Output shaft of the drive that swings a satellite's gyro. Distances run from the gyro case's face toward the motor.

- Gyro case: a 25 mm locating bore 4 mm deep, and four M8 screws on a 160 mm circle, 60 and 120 degrees apart in turn.
- A 49.6 mm bore surrounds the shaft from 63 to 80 mm, and must be nearly closed against dust.
- Bearings 40 x 68 x 15 sit at 80 to 95 and 119 to 134 mm.
- A gear with a 30 mm bore and a 6 x 6 x 14 key fills 134 to 156 mm. An M25 x 1.5 lock nut clamps it against the bearing.
- An encoder ring with a 22 mm bore sits at 169 to 176 mm.
- A 16 mm slip-ring rotor enters from the rear. Its wires must come out beside the gyro.
- Torque is 23 N m, 34 at peak, with up to 73 N m of bending from the gyro.

Four a year, for a hull filled with nitrogen at 1 bar.

Every seat is round and on one axis, so the shaft is turned from 42CrMo4 bar, bought tempered to 32 HRC. That needs no hardening afterwards, which could warp the seats.

Diameters step down from the gyro end, 48, 40, 30, 25 and 22 mm, so bearings, gear, nut and encoder ring all slide on from the rear. The journals are 40.01 mm for a light press. The 48 mm neck leaves 0.8 mm all round in the 49.6 mm bore.

A 16 mm bore runs right through for the slip ring, and a 14 mm cross hole in the neck lets the wires out. The keyway is 3.5 mm deep and leaves 3.5 mm above the bore. At 34 N m the key pushes with 34 / 0.015 = 2.3 kN.

The flange is 180 mm across and 12 mm thick, with a 3 mm pilot. It has six holes, of which the gyro uses four. An 8 mm cone blends it into the neck.

The part in build123d (millimetres):

```python
"""Drive shaft. The gyro case's face is at z = 290, and the motor lies toward z = 0."""

from build123d import *

CLEAR = {3: 3.4, 4: 4.5, 5: 5.5, 6: 6.6, 8: 9, 10: 11}
LEAD_IN = 0.5
JOURNAL_GRIP = 0.01
CASE_L = 210
PLATE_SEAT = 112
MAIN_BEARING = (40, 68, 15)
REAR_BEARING_Z = 156
NECK_R, SHAFT_BORE, SHAFT_END, FLANGE_R, FLANGE_T, FLANGE_BOLT_R, PILOT_D = 24, 16, 290, 90, 12, 80, 25
GEAR_Z = 134
GEAR_SEAT_R = 15
KEY, KEY_Z, KEY_SEAT = (14, 6, 6), 147, 11.5
DOWN = (Align.CENTER, Align.CENTER, Align.MAX)
TO_X = Rot(0, 90, 0)


def polar(r, angle, z=0):
    return Rot(0, 0, angle) * Pos(r, 0, z)


def around(r, count, start=0, z=0, turn=Location()):
    return [polar(r, start + k * 360 / count, z) * turn for k in range(count)]


def drill(d, places, depth=None):
    """Holes in the piece being built: right through, or from each place down its z."""
    with Locations(*places):
        if depth:
            Cylinder(d / 2, depth, align=DOWN, mode=Mode.SUBTRACT)
        else:
            Hole(d / 2)


def outline(points, plane=Plane.XY):
    """A face through corners (u, v), or (u, v, radius) where they are rounded."""
    with BuildSketch(plane) as sketch:
        Polygon(*[p[:2] for p in points], align=None)
        for u, v, radius in (p for p in points if len(p) == 3):
            fillet(sketch.vertices().sort_by_distance((u, v, 0))[0], radius)
    return sketch.sketch


def turned(profile):
    revolve(outline(profile, Plane.XZ), Axis.Z)


JOURNAL_R = (MAIN_BEARING[0] + JOURNAL_GRIP) / 2
FLANGE_SCREWS = around(FLANGE_BOLT_R, 6, 30)
SHAFT_THREAD = (25, 1.5, GEAR_Z - 11, GEAR_Z + 4)
SHAFT_TAIL_R = 11
SHAFT_NOSE = [(JOURNAL_R, CASE_L), (NECK_R, CASE_L), (NECK_R, SHAFT_END - FLANGE_T - 8),
              (NECK_R + 8, SHAFT_END - FLANGE_T), (FLANGE_R, SHAFT_END - FLANGE_T), (FLANGE_R, SHAFT_END), (PILOT_D / 2 - 0.02, SHAFT_END),
              (PILOT_D / 2 - 0.02, SHAFT_END + 3 - LEAD_IN), (PILOT_D / 2 - LEAD_IN, SHAFT_END + 3), (SHAFT_BORE / 2, SHAFT_END + 3)]
DRIVE_SHAFT = [(SHAFT_BORE / 2, PLATE_SEAT + 1), (SHAFT_TAIL_R - LEAD_IN, PLATE_SEAT + 1), (SHAFT_TAIL_R, PLATE_SEAT + 1 + LEAD_IN), (SHAFT_TAIL_R, SHAFT_THREAD[2]),
               (SHAFT_THREAD[0] / 2, SHAFT_THREAD[2] + SHAFT_THREAD[1]), (SHAFT_THREAD[0] / 2, SHAFT_THREAD[3]), (GEAR_SEAT_R - LEAD_IN, SHAFT_THREAD[3]),
               (GEAR_SEAT_R - 0.015, SHAFT_THREAD[3] + LEAD_IN), (GEAR_SEAT_R - 0.015, REAR_BEARING_Z + 1), (JOURNAL_R - LEAD_IN, REAR_BEARING_Z + 1),
               (JOURNAL_R, REAR_BEARING_Z + 1 + LEAD_IN), *SHAFT_NOSE]
NECK_CABLE = Pos(NECK_R, 0, SHAFT_END - FLANGE_T - 24) * TO_X


def key_seat(key, floor, z):
    with BuildSketch(Plane(Pos(floor, 0, z) * TO_X)) as slot:
        SlotOverall(*key[:2])
    extrude(slot.sketch, key[2], mode=Mode.SUBTRACT)


with BuildPart() as shaft:
    turned(DRIVE_SHAFT)
    key_seat(KEY, KEY_SEAT, KEY_Z)
    drill(CLEAR[8], FLANGE_SCREWS)
    drill(14, [NECK_CABLE], NECK_R)

result = shaft.part
```
